- Sets the height of a sealing unit that hangs on a post. The user turns it by hand, and a separate screw then clamps the post.
- The post is stainless steel, threaded M16 × 1.5. It rises through a fixed sleeve, 24 mm across, on whose flat top the nut rests.
- A cross pin in the post has its underside 15 mm above the sleeve's top at the working height. The unit may be let down by 3 mm from there, and no more.
- A film tube runs down beside the post. Its nearest side is 33 mm from the post's axis.
- The unit weighs about 4 kg.
- Food product and water splash here.
- 30 needed each year.

Forty newtons on an M16 thread is nothing, so the hand and the neighbours set the size. A diameter of 44 mm gives the fingers a grip and still leaves 11 mm to the film tube. The height is 12 mm: under a pin at 15 mm it can climb the post by 3 mm, which is just the travel allowed.

It is turned from 304 bar, since it sits in the splash zone over food and paint would wear off under the fingers. At this number it is a short lathe job: turn, drill, tap M16 × 1.5, part off and face. Both rims have a 1 mm chamfer for the hand. One turn moves the unit by 1.5 mm.

The part in build123d (millimetres):

```python
"""Seam nut."""

from math import radians, tan
from build123d import *

X, Y, Z = Vector(1, 0, 0), Vector(0, 1, 0), Vector(0, 0, 1)
CUT = Mode.SUBTRACT
LEAD = 0.5  # lead-in chamfer
PITCH = {3: 0.5, 4: 0.7, 5: 0.8, 6: 1, 8: 1.25, 10: 1.5, 12: 1.75, 16: 2, 20: 2.5}
FINE = 1.5  # pitch of the fine threads


def at(point, way=Z, ref=None):
    """A place whose own z points along way."""
    return Location(Plane(point, x_dir=ref or (X if abs(Vector(way).X) < 0.9 else Y), z_dir=way))


def face_of(corners):
    """A polygon; a third number rounds that corner."""
    face = Face(Wire.make_polygon([c[:2] for c in corners]))
    for x, y, r in (c for c in corners if len(c) > 2 and c[2]):
        face = face.fillet_2d(r, [face.vertices().sort_by_distance((x, y, 0))[0]])
    return face if face.normal_at().Z > 0 else -face


def turn(*profile, starts=((0, 0, 0),), way=Z, mode=Mode.ADD):
    """Revolves a profile of (radius, length) corners about way, at each start."""
    solid = Solid.revolve(Plane.XZ * face_of(profile), 360, Axis.Z)
    add([at(start, way) * solid for start in starts], mode=mode)


def sleeve(d, bore, length, z=0, lead=LEAD):
    """A turned ring, or with bore 0 a pin, chamfered at both ends."""
    r, b, top = d / 2, bore / 2, z + length
    inside = [(b + lead, top), (b, top - lead), (b, z + lead), (b + lead, z)] if bore else [(0, top), (0, z)]
    turn((r - lead, z), (r, z + lead), (r, top - lead), (r - lead, top), *inside)


def drill(d, starts, way, depth, blind=False):
    turn((0, 0), (d / 2, 0), (d / 2, depth), (0, depth + blind * d / 2 / tan(radians(59))), starts=starts, way=way, mode=CUT)


def tap(d, starts, way, depth, blind=False, pitch=None):
    pitch = pitch or PITCH[d]
    drill(d, starts, way, depth)
    if blind:
        drill(round(d - pitch + 0.01, 1), starts, way, depth + 3 * pitch, True)


with BuildPart() as p:
    sleeve(44, 0, 12, lead=1)
    tap(16, [(0, 0, 12)], -Z, 12, pitch=FINE)

result = p.part
```
